The beam of our pipe stand is two upright steel plates, 106 mm apart inside. At each end I need a hand grip between them, which also ties the plates' free ends together.

The plates end in a rounded nose of 22 mm radius, and the grip lies on the centre of that radius. Each plate has a 17 mm hole there. Toward the middle of the beam, a cross web has its near face 74 mm from the grip's axis; gloved fingers have to fit between.

Two people may lift a stand by its grips. The heavier one is specified at 109 kg, so take 535 N on each, although it normally travels by forklift. The beam is powder coated and lives among grinding dust. We'll use 1,200 a year.

A hand wants a round bar of roughly 27 mm, and stock pipe of 26.9 mm needs only a saw cut. It leaves 60 mm to the web for gloved fingers, and stays 8.5 mm inside the plates' rounded noses, which shield it from knocks.

The pipe is cut square to 106 mm, the gap between the plates. Welded at both ends, it acts as a spacer and keeps the noses parallel.

Strength decides little. With 535 N at mid-length and the ends taken as free, 535 N × 106 mm / 4 = 14 N m, or 10 MPa on the pipe's 1,445 mm³. Mild steel S235 with a 4 mm wall is far above that.

The 18.9 mm bore is a little wider than the plates' 17 mm holes. The holes stay open through the grip, so no gas is trapped during welding or coating.

The model, in FreeCAD:

```python
"""Beam grip."""

import FreeCAD as App
import Part
from FreeCAD import Vector

BEAM_GAP = 106
GRIP_D = 26.9
GRIP_WALL = 4

outer = GRIP_D
bore = GRIP_D - 2 * GRIP_WALL
length = BEAM_GAP

grip = Part.makeCylinder(outer / 2, length)
hole = Part.makeCylinder(bore / 2, length + 2, Vector(0, 0, -1))

result = grip.cut(hole)
Part.show(result)
```
